This is the underside of a 10 kg drone's nose, between the motor's firewall and the next bulkhead. Datum: x from the centreline, y aft, z up from the ground, in mm.

- Hull sections (y: half width, belly, back, exponent of the lower curve): -436: 75, 277, 413, 2.05; -340: 104, 249, 450, 2.2; -250: 118, 230, 473, 2.3; -130: 126, 216, 489, 2.4.
- Both frames are 3 thick, centred on y -436 and -225. The seam to a removable cowl runs from z 368 to 377.
- A camera head hangs through the belly on a vertical axis at y -360. Its 88 lid turns at z 262 to 265 and may swing 1.5 sideways.
- The nose ring's boss bears upward at z 293, with an M3 screw at y -447. The firewall has an opening there, 10.4 wide, z 261 to 301. The floor behind it, z 294 to 297, has a slot 11 wide that ends at y -426.5.
- A fairing bears upward at z 230, with M3 screws at y -298 and -274.
- Cruise motor: 2.2 N·m peak torque, 0.4 kg with propeller.
- 40 a year, painted outside.

A doubly curved skin with a well, a lug and two posts would need a mould of its own if laminated. At 40 a year I sinter it in PA12 and paint it.

The skin is 1 mm. Flanges 7 mm deep and 1.4 mm thick lie against both frames as bonding faces, and the same flange along the seam gives the cowl an edge to rest on.

The camera's well is 92 mm across, so the 88 mm lid has 2 mm all round against its 1.5 mm swing. A collar 2.5 mm thick stiffens the cut edge up to z 272.

A lug 10 mm wide and 8 mm thick reaches through the firewall's opening to y -452 and takes the nose ring's screw in a heat-set insert. Its root spreads down to the skin behind the firewall. Two 9 mm posts bring the fairing's inserts down to z 230, where the curved belly offers no flat seat.

The model, in FreeCAD:

```python
"""Lower nose shell."""

import math
import FreeCAD as App
import Part
from FreeCAD import Vector

SIDES = (1, -1)
PLY = 3
LEAD_IN = 0.4  # chamfer on what is pushed home
INSERT_D = {3: 4, 4: 5.6}  # holes of standard heat-set inserts, by screw size
HULL = [(-482, 46, 294, 386, 2.0, 2.0), (-436, 75, 277, 413, 2.05, 2.05), (-340, 104, 249, 450, 2.2, 2.2),
        (-250, 118, 230, 473, 2.4, 2.3), (-130, 126, 216, 489, 2.9, 2.4), (0, 126, 215, 489, 3.4, 2.5),
        (140, 117, 234, 483, 3.9, 2.5), (300, 101, 274, 476, 4.4, 2.8), (450, 83, 318, 469, 4.1, 2.9),
        (590, 63, 359, 467, 3.7, 2.7), (720, 44, 393, 466, 3.1, 2.3), (840, 31, 406, 463, 2.7, 2.3), (962, 18, 414, 458, 2.4, 2.3)]
WALL = 1
FRAMES = [(-436, 368), (-225, 377), (152, 408), (305, 416), (590, 422)]  # y of each bulkhead, height of the side seam there
FIREWALL_Y = FRAMES[0][0]
FLANGE, FLANGE_T = 7, 1.4  # bonding flanges
RING_SCREW_Y, RING_LUGS = -447, ((398, 1), (293, -1))  # face of each lug, and the way it looks
LUG_W = 10
LUG_T = 8
GIMBAL = (0, -360, 229)
WELL_D = 92
FAIRING_SCREWS = (-298, -274)
FAIRING_SEAT = 230


def block(x0, x1, y0, y1, z0, z1):
    return Part.makeBox(abs(x1 - x0), abs(y1 - y0), abs(z1 - z0), Vector(min(x0, x1), min(y0, y1), min(z0, z1)))


def post(d, x, y, z0, z1):
    return Part.makeCylinder(d / 2, z1 - z0, Vector(x, y, z0))


def insert_hole(d, x, y, z, way):
    """The seat of a heat-set insert under a face at z that looks up (1) or down (-1), with room for the screw's tip."""
    radius, depth = INSERT_D[d] / 2, 2 * d + 0.5
    profile = [(0, 0), (radius + LEAD_IN, 0), (radius, LEAD_IN), (radius, depth), (0, depth), (0, 0)]
    wire = Part.makePolygon([Vector(x + r, y, z - way * h) for r, h in profile])
    return Part.Face(wire).revolve(Vector(x, y, z), Vector(0, 0, 1), 360)


def faired(rows, y):
    """The row at y, on curves through the given rows that never overshoot them."""
    rates = [[(v - u) / (b[0] - a[0]) for u, v in zip(a, b)] for a, b in zip(rows, rows[1:])]
    slopes = [rates[0], *([2 * p * q / (p + q) if p * q > 0 else 0 for p, q in zip(a, b)] for a, b in zip(rates, rates[1:])), rates[-1]]
    k = max(0, min(len(rows) - 2, sum(row[0] <= y for row in rows) - 1))
    h = rows[k + 1][0] - rows[k][0]
    t = (y - rows[k][0]) / h
    return [(1 + 2 * t) * (1 - t) ** 2 * a + t * (1 - t) ** 2 * h * p + t * t * (3 - 2 * t) * b + t * t * (t - 1) * h * q
            for a, b, p, q in zip(rows[k], rows[k + 1], slopes[k], slopes[k + 1])][1:]


def hull_row(y, inset=0):
    half, belly, back, above, below = faired(HULL, y)
    step = [inset * math.hypot(1, b - a) for a, b in zip(faired(HULL, y - 0.5), faired(HULL, y + 0.5))]
    return half - step[0], belly + step[1], back - step[2], above, below


def hull_half_width(y, z, inset=0):
    half, belly, back, above, below = hull_row(y, inset)
    rise = (2 * z - belly - back) / (back - belly)
    power = above if rise > 0 else below
    return half * (1 - abs(rise) ** power) ** (1 / power)


def spline(points, start, end):
    """A cubic spline through the points at parameters 0, 1, 2 and so on, with the given derivatives at its ends."""
    last = len(points) - 1
    inner = [points[0] * 3 + start, *(p * 6 for p in points[1:-1]), points[-1] * 3 - end]
    pivots = [2.0]
    for k in range(1, last + 1):
        inner[k] = inner[k] - inner[k - 1] * (1 / pivots[k - 1])
        pivots.append((4 if k < last else 2) - 1 / pivots[k - 1])
    inner[last] = inner[last] * (1 / pivots[last])
    for k in range(last - 1, -1, -1):
        inner[k] = (inner[k] - inner[k + 1]) * (1 / pivots[k])
    poles = [points[0], points[0] + start * (1 / 3), *inner[1:-1], points[-1] - end * (1 / 3), points[-1]]
    curve = Part.BSplineCurve()
    curve.buildFromPolesMultsKnots(poles, [4] + [1] * (last - 1) + [4], [float(k) for k in range(last + 1)], False, 3)
    return curve.toShape()


def hull_section(y, inset=0):
    half, belly, back, above, below = hull_row(y, inset)
    steps, points = 20, []
    for k in range(steps + 1):
        across, up = math.sin(k * math.pi / steps), -math.cos(k * math.pi / steps)
        power = above if up > 0 else below
        reach = (abs(across) ** power + abs(up) ** power) ** (-1 / power)
        points.append((half * reach * across, (belly + back) / 2 + (back - belly) / 2 * reach * up))
    pace = half * math.pi / steps
    return Part.Wire([spline([Vector(side * x, y, z) for x, z in points[::side]],
                             Vector(side * pace, 0, 0), Vector(-side * pace, 0, 0)) for side in SIDES])


def hull(inset, y0, y1):
    steps = max(6, round((y1 - y0) / 28))
    sections = [hull_section(y0 + (y1 - y0) * k / steps, inset) for k in range(steps + 1)]
    return Part.makeLoft(sections, True, False, False, 8)


def ring_rib(y, thickness=FLANGE_T, depth=FLANGE):
    """A rib that stands in from the skin, from y aft."""
    opening = Part.Face(hull_section(y, WALL + depth)).extrude(Vector(0, thickness, 0))
    return block(-150, 150, y, y + thickness, 150, 550).cut(opening)


def side_strips(start, end, inset, height):
    """A strip along each side, between two points (y, z), from outside to a depth under the skin."""
    line = [[a + (b - a) * k / 6 for a, b in zip(start, end)] for k in range(7)]
    edge = [Vector(hull_half_width(y, z, inset), y, z - height / 2) for y, z in line]
    outside = [edge[-1], Vector(150, edge[-1].y, edge[-1].z), Vector(150, edge[0].y, edge[0].z), edge[0]]
    curve = Part.BSplineCurve()
    curve.interpolate(edge)
    wire = Part.Wire([curve.toShape(), *Part.makePolygon(outside).Edges])
    strip = Part.Face(wire).extrude(Vector(0, 0, height))
    return [strip, strip.mirror(Vector(0, 0, 0), Vector(1, 0, 0))]


def seam_flanges(bay):
    (y0, z0), (y1, z1) = FRAMES[bay:bay + 2]
    ends = [(y, z0 + (z1 - z0) * (y - y0) / (y1 - y0)) for y in (y0 + PLY / 2 + 0.5, y1 - PLY / 2 - 0.5)]
    return side_strips(*ends, WALL + FLANGE, 2 * FLANGE_T)


def lower_shell(bay, inside):
    """The lower skin between two bulkheads, with its flanges, and the ribs and bosses inside it."""
    (y0, z0), (y1, z1) = FRAMES[bay:bay + 2]
    room = hull(WALL, y0 - 2, y1 + 2)
    room = room.cut([ring_rib(y0 + PLY / 2), ring_rib(y1 - PLY / 2 - FLANGE_T), *seam_flanges(bay), *inside])
    # everything under the side seam
    fore, aft = 2 * y0 - y1, 2 * y1 - y0
    under = Part.makePolygon([Vector(-150, fore, 2 * z0 - z1), Vector(-150, aft, 2 * z1 - z0),
                              Vector(-150, aft, 150), Vector(-150, fore, 150), Vector(-150, fore, 2 * z0 - z1)])
    under = Part.Face(under).extrude(Vector(300, 0, 0))
    return hull(0, y0, y1).common(under).cut(room).removeSplitter()


def frame_lug(x, face, way, screw_y, frame_y):
    """A shell's lug that reaches through a bulkhead for a screw of the piece beyond, and its root."""
    x0, x1, back = x - LUG_W / 2, x + LUG_W / 2, math.copysign(1, frame_y - screw_y)
    return (block(x0, x1, screw_y - back * 5, frame_y + back * 9, face, face - way * LUG_T),
            block(x0, x1, frame_y + back * PLY / 2, frame_y + back * 9, face - way * 4, face + way * 30))


face, way = RING_LUGS[1]
lug, root = frame_lug(0, face, way, RING_SCREW_Y, FIREWALL_Y)
piece = lower_shell(0, [root, post(WELL_D + 5, 0, GIMBAL[1], 230, 272)])
piece = piece.fuse([lug, *(post(9, 0, y, FAIRING_SEAT, FAIRING_SEAT + 14) for y in FAIRING_SCREWS)]).removeSplitter()
piece = piece.cut(post(WELL_D, 0, GIMBAL[1], 220, 290))  # camera well
piece = piece.cut([insert_hole(3, 0, RING_SCREW_Y, face, way), *(insert_hole(3, 0, y, FAIRING_SEAT, -1) for y in FAIRING_SCREWS)])

result = piece.removeSplitter()
Part.show(result)
```
